Design the short fixed beam between a spraying drone's frame and the folding hinge of its arm. Datum: the shoulder of the frame flange on which the beam's end stops.

- Flange: a spigot goes 34 mm into the beam and is turned to suit its bore.
- Hinge: a round socket of 50.25 mm, 32 mm deep, whose floor lies 148 mm from the datum.
- Both joints are bonded. A 4 mm rivet from below secures each, at 15 and 132 mm from the datum.
- Leads and a hose wind inside, within a circle of 44 mm.
- The rotor pulls up with 290 N, 630 mm from the datum.
- Wet chemicals, inside and out.
- 20,000 a year; it is also part of every spare arm, so its cost counts twice.

A round tube fits the socket, houses the leads and needs no tooling. The outside is 50 mm to suit the socket, with 0.25 mm for adhesive; the winding leads ask for at least 44 mm inside. That leaves the wall to choose.

The worst place is the rivet hole near the flange, on the underside, which lift puts in tension. The moment there is at most 290 N × 615 mm = 178 N m. With a 2 mm wall the stress is about 56 MPa, and roughly three times that at the hole's edge: 170 MPa, against some 240 MPa for 6061-T6. By the same sum a 1 mm wall would pass 300 MPa and yield. So it is 50 × 2 mm, with a 46 mm bore.

It is sawn to 148 mm, and two 4.1 mm holes are drilled in one line along the underside. Anodising protects it. Carbon fibre would save about 50 g, but costs more.

The part in FreeCAD (millimetres):

```python
"""Inner tube."""

import FreeCAD as App
import Part
from FreeCAD import Vector

X = Vector(1, 0, 0)
Z = Vector(0, 0, 1)
ROOT_X = -637
HINGE_X = -446
INNER_D, INNER_WALL = 50, 2
RIVET_HOLE = 4.1
FLANGE_T = 7
ROOT_RIVET_X = 22
INNER_END = -36
CRADLE_RIVET_X = -52

INNER_L = HINGE_X + INNER_END - ROOT_X - FLANGE_T
INNER_BORES = [
    Part.makeCylinder(RIVET_HOLE / 2, 4 + 0.5, Vector(x, 0, -INNER_D / 2 - 0.5), Z)
    for x in (ROOT_RIVET_X - FLANGE_T, INNER_L + CRADLE_RIVET_X - INNER_END)
]

outside = Part.makeCylinder(INNER_D / 2, INNER_L, Vector(0, 0, 0), X)
inside = Part.makeCylinder(INNER_D / 2 - INNER_WALL, INNER_L, Vector(0, 0, 0), X)
part = outside.cut(inside)
for bore in INNER_BORES:
    part = part.cut(bore)

result = part
Part.show(result)
```
